- Joins the end of a robot's upper-arm tube to a drive housing, at both ends of the tube: 6,000 a year.
- Datum: the mouth of the housing's socket, positive into the socket.
- Socket: Ø109 bore, 12.2 deep, Ø115.6 outside. Ten countersunk M4×10 screws come in radially at +6, at ±24°, ±54°, ±90°, ±126° and ±162°.
- Tube: aluminium, Ø80 bore, its end turned to Ø85.2 over 23.5 mm; beyond that it is Ø86. Its end face lies at +6.
- A rubber band seals the seam. It needs a Ø115.6 seat from the mouth back to −4.6.
- Finished cable harnesses with their plugs pass through the middle, so the tube's bore should stay open.
- It carries 150 N m, in bending or in twist.
- A fabric cover lies over it; no sharp steps outside.

The tube is 23 mm narrower than the socket's bore, so this is a short cone with a spigot on its wide end. It is round throughout, and I turn it from thick-walled aluminium 6061-T6.

The tube is bonded into a Ø85.4 pocket, with 0.1 mm a side for epoxy. The pocket runs from −17 to +6, a lap of 23 mm. Under 150 N m of twist the glue sees 150,000 / (2π × 42.65² × 23) = 0.57 MPa. Using the depth inside the socket keeps the outside short.

The spigot is Ø108.9 and 11.6 long: 0.1 mm of play on the diameter, and it stops short of the socket's floor. Its ten M4 threads are blind, and their drill tips end 1.3 mm outside the glue pocket.

Outside, a Ø115.6 band 5 mm long seats the rubber. From there the cone falls to Ø90 at the tube, which leaves the cover a step of only 2 mm. The bore stays at the tube's Ø80.

The model, in build123d:

```python
"""Tube flare."""

import math
from build123d import *

LARGE_OUT, LARGE_PORT = 63.4, 74.4  # crossing of a housing's axes to its output gap, and to its side port


class Large:
    """Base, shoulder and elbow."""
    name, r, out, port = "Large", 59, LARGE_OUT, LARGE_PORT
    neck, spigot = 57.8, 54.5  # outside and inside of a socket
    ring_m, ring_length, ring_angles = 4, 10, (24, 54, 90, 126, 162)  # radial screws to each side; uneven, so a spigot fits one way
    seat, flange_r, flange_t, gear_r, gear_depth, gear_rise, gear_tail = 48, 55, 9, 45, 27.5, 21, 33.5  # strain wave unit 25
    gear_m, gear_count, gear_circle, gear_screw = 4, 12, 51, 16
    output_r, output_circle, output_t, output_screw = 38, 28.5, 6, 12
    shaft_r, shaft_bore, input_r, input_circle, input_m = 17.5, 14.5, 21, 17.75, 3
    stator_r, gap_r, rotor_bore, stack, overhang, stator_rim, stack_top = 42.5, 31.5, 25.5, 13, 5.5, 2.2, 11.5  # motor 85 x 13
    web, pilot_floor, pilot_top, sleeve_r, sleeve_end, back_r, window = (13, 17.5), 20, 24, 45.5, -12, 56.2, (-44, 12, 30)
    shield_r, shield_circle, shield_m = 54, 50, 3
    bearing, tube_bearing = (22.5, 29, 7), (12.5, 21, 9)  # inner radius, outer radius, width
    tube_bore, star_r, spoke_w, post_circle, board_r = 10, 32, 5, 48.5, 54
    motor_code, output_code = (1.5, 64, 32.5), (2, 32, 22.25)  # encoder rings: pole width, pole pairs of the master track, outer radius
    clutch_r, clutch_force, clutch_strip = 27, 130, 0.6  # newtons; the star wheel slips at 1.56 N m, where holding takes 1.11
    motor_shim, output_shim = (35, 45), (25, 35)  # DIN 988
    rim_z, rim_slope, top_z, top_slope, cap_round, cap_post = -50, 0.2, -65, 0.12, 9, 35


SPIGOT_PLAY = 0.05
LEAD_IN = 0.4
RING_BACK = 6
PITCH = {2: 0.4, 2.5: 0.45, 3: 0.5, 4: 0.7, 6: 1, 8: 1.25}


def output_face(s):
    return s.seat + s.gear_rise


def spigot_length(s):
    return output_face(s) + s.output_t - s.out


def ring_places(s, r, z):
    """Where the radial screws of a socket on the z axis stand, each with its z outward."""
    return [Rot(0, 0, side * angle) * Pos(r, 0, z) * Rot(0, 90, 0) for angle in s.ring_angles for side in (1, -1)]


def broken(points):
    """A closed outline in which a corner (r, z, size) is chamfered."""
    out = []
    for before, point, after in zip([points[-1], *points], points, [*points[1:], points[0]]):
        ends = (before, after) if len(point) > 2 else ()
        out += [tuple(p + (q - p) * point[2] / math.dist(point[:2], end[:2]) for p, q in zip(point[:2], end)) for end in ends] or [point]
    return out


def half_section(points):
    """The face that is revolved about z."""
    return Face(Wire.make_polygon([(r, 0, z) for r, z in broken(points)]))


def tap_drill(m):
    return round(m - PITCH[m], 2 if m < 3 else 1)


def drill_depth(m, depth):
    return depth + 2 * PITCH[m]


def blind_thread(m, depth):
    """A tapped hole below z = 0, with the drilled end under it."""
    r, end = tap_drill(m) / 2, drill_depth(m, depth)
    return half_section([(0, 0.3), (m / 2, 0.3), (m / 2, -depth), (r, -depth), (r, -end), (0, -end - 0.6 * r)])


def holes(section, places):
    tool = Solid.revolve(section, 360, Axis.Z)
    return [place * tool for place in places]


def ring_thread(s):
    return s.ring_length - (s.neck - s.spigot) + 2 * PITCH[s.ring_m]


def spigot_holes(s, z):
    return holes(blind_thread(s.ring_m, ring_thread(s)), ring_places(s, s.spigot, z + RING_BACK))


UPPER_TUBE_R, UPPER_WALL, UPPER_END = 43, 3, -6  # the tube ends so far from the port's mouth
TUBE_BOND = 0.1  # a side; a jig holds both ends true while the epoxy sets
UPPER_SEAT = 42.6
FLARE_L = 17
TUBE_FLARE = [(UPPER_SEAT + TUBE_BOND, -FLARE_L, LEAD_IN), (UPPER_TUBE_R + 2, -FLARE_L), (Large.neck, -5), (Large.neck, 0),
              (Large.spigot - SPIGOT_PLAY, 0), (Large.spigot - SPIGOT_PLAY, spigot_length(Large), 0.8), (UPPER_TUBE_R - UPPER_WALL, spigot_length(Large), 1),
              (UPPER_TUBE_R - UPPER_WALL, -UPPER_END), (UPPER_SEAT + TUBE_BOND, -UPPER_END)]

with BuildPart() as part:
    revolve(half_section(TUBE_FLARE), Axis.Z)
    add(spigot_holes(Large, 0), mode=Mode.SUBTRACT)

result = part.part
```
